I need a seal between a 12.0 ± 0.1 mm plastic tube and the port of an air fitting. It sits in a plain 16.0 mm bore. Take the floor of that bore as zero: the floor has a 12.2 mm hole for the tube, and a flat plastic face with a 12.3 mm hole backs the seal at 3.1 mm. The seal goes in from the backed end, through a 30° lead-in that opens to 16.3 mm, and the tube later arrives from the same end.

Pressure comes from the floor side, 20 bar in service and 60 bar at proof. It must also hold near full vacuum. The medium is air or nitrogen, -20 to +80 °C. Users push the tube in by hand, so keep friction low. 300,000 a year.

Low friction and vacuum together point to two flexible lips instead of a solid ring. The seal is compression moulded in nitrile, parted at the lip ends, away from the sealing crests.

- **Interference:** the free lips measure 16.4 mm outside and 11.4 mm inside. That is 0.2 mm per side on the bore and 0.3 mm on a 12.0 mm tube, still 0.25 mm at 11.9. It seals before there is any pressure.
- **Groove:** 1.5 mm deep, narrowing from 0.9 to 0.4 mm, and open toward the floor. Line pressure enters it and spreads the lips.
- **Heel:** 1.0 mm thick, 15.9 mm outside with a 12.2 mm bore, so it clears even a 12.1 mm tube. From there the inside tapers down to the lip, which leads the tube in.
- **Room:** the seal is 2.8 mm tall in 3.1 mm. About 212 mm³ of rubber lies in a 273 mm³ space, or 78%, so it can deform without packing solid.

CAD program (OpenSCAD, mm):

```openscad
// Lip seal. Axis Z, from the ends of the lips, which face the pressure.

$fn = 96;
eps = 0.01;

function slope(angle) = tan(angle);

TUBE_D = 12;  // push-in port to ISO 14743
GUIDE_D = TUBE_D + 0.2;
GLAND_D = 16;
LEAD_ANGLE = 30;

SEAL_H = 2.8;
HEEL_H = 1;
HEEL_D = GLAND_D - 0.1;

LIP_D = GLAND_D + 0.4;
LIP_BORE = TUBE_D - 0.6;
LIP_LEAD = 0.4;

GROOVE_H = 1.5;
GROOVE_W = 0.9;
GROOVE_ROOT_W = 0.4;

middle = (LIP_D + LIP_BORE) / 4;
waist = SEAL_H - HEEL_H;
lead = LIP_LEAD * slope(LEAD_ANGLE);

module body_profile() {
    polygon([
        [LIP_BORE / 2 + lead, 0],
        [LIP_D / 2 - lead, 0],
        [LIP_D / 2, LIP_LEAD],
        [HEEL_D / 2, waist],
        [HEEL_D / 2, SEAL_H],
        [GUIDE_D / 2, SEAL_H],
        [GUIDE_D / 2, waist],
        [LIP_BORE / 2, LIP_LEAD]
    ]);
}

module groove_profile() {
    polygon([
        [middle - GROOVE_W / 2, -eps],
        [middle + GROOVE_W / 2, -eps],
        [middle + GROOVE_W / 2, 0],
        [middle + GROOVE_ROOT_W / 2, GROOVE_H],
        [middle - GROOVE_ROOT_W / 2, GROOVE_H],
        [middle - GROOVE_W / 2, 0]
    ]);
}

module seal() {
    rotate_extrude()
        difference() {
            body_profile();
            groove_profile();
        }
}

seal();
```
